We need the removable front of a mains breaker box on a machine's base, 12 a year. An electrician takes it off to reach the terminals.

Datum is the breaker's centre, seen from the front. The box is 138 wide, and its rim runs down to 124 below the datum. From 61 above the datum upward a fixed strip closes the box. The breaker's nose, 72 x 52 with corners of radius 2, is centred on the datum and stands 3 in front of the rim; its handle must stay free. Two lugs with M4 threads lie flush with the rim, at 59.5 right and 40 up, and at 59.5 left and 100 down.

Live parts lie behind, so no opening may pass a 2.5 mm wire. The floor is dry and indoors.

The cover is a flat guard with no load but handling, so I cut it by laser from 2 mm DC01 and paint it. Tumbling first takes the sharp edge off, since it is held by hand.

Painted all over, the cover would have no sure earth: the screws' heads would bear on paint, and a mains wire that comes loose could make it live. So I mask a ring 10 across round each screw hole on the front before painting, and an M4 button head, 7.6 across, bears on bare steel. The lugs' M4 threads must be free of paint too: I ask the box's designer to have them plugged while the box is painted. The screws then earth the cover to the box, which has its own earth stud.

It is 138 wide, flush with the box, and 183 high. That ends it 2 short of the fixed strip: it lifts off without scraping paint, and the gap still stops a 2.5 mm wire.

The window is 74 x 54 with corners of radius 2. It leaves 1 mm round the breaker's nose and about 1.4 at the corners. With the sheet 2 thick, the nose stands 1 proud and the handle is free.

Two 4.5 holes meet the lugs. They lie on a diagonal, so two screws hold both halves of the plate down on the rim.

The model, in build123d:

```python
"""Switch cover."""

from build123d import *

UP = (0, 0, 1)
SIDES = (-1, 1)
CUT = Mode.SUBTRACT
CLEAR = {3: 3.4, 4: 4.5, 5: 5.5, 6: 6.6, 8: 9, 12: 13.5}
SHEET = 2  # panels, boxes and covers
LUG = 15
SWITCH_BOX = (138, 248, 93)
SWITCH_SEAM = 60
SWITCH_LUGS = [(s * (SWITCH_BOX[0] / 2 - SHEET - LUG / 2), s * 70 - 30) for s in SIDES]
BREAKER_WINDOW = (74, 54)


def facing(points, way):
    """Places whose z axis points the given way."""
    return [Plane(origin=p, z_dir=way).location for p in points]


def level(points, z):
    return [(x, y, z) for x, y in points]


def span(size, middle=0):
    return middle - size / 2, middle + size / 2


def block(x, y, z, mode=Mode.ADD):
    with Locations((min(x), min(y), min(z))):
        Box(abs(x[1] - x[0]), abs(y[1] - y[0]), abs(z[1] - z[0]), align=Align.MIN, mode=mode)


def holes(points, way, d, depth):
    """Holes into the face that looks the given way."""
    with Locations(facing(points, way)):
        Cylinder(d / 2, depth, align=(Align.CENTER, Align.CENTER, Align.MAX), mode=CUT)


def rounded(w, h, r, z=0, at=(0, 0)):
    with BuildSketch(Plane.XY.offset(z)) as sketch:
        with Locations(at):
            RectangleRounded(w, h, r)
    return sketch.sketch


# Tumbled, then painted all over but for a ring 10 across round each screw hole on the front
w, h, _ = SWITCH_BOX
with BuildPart() as cover:
    block(span(w), (-h / 2, SWITCH_SEAM - 1), (0, SHEET))
    extrude(rounded(*BREAKER_WINDOW, 2), amount=SHEET, mode=CUT)
    holes(level(SWITCH_LUGS, SHEET), UP, CLEAR[4], SHEET)  # the screws earth the cover, through the bare rings and the lugs' paint-free threads

result = cover.part
```
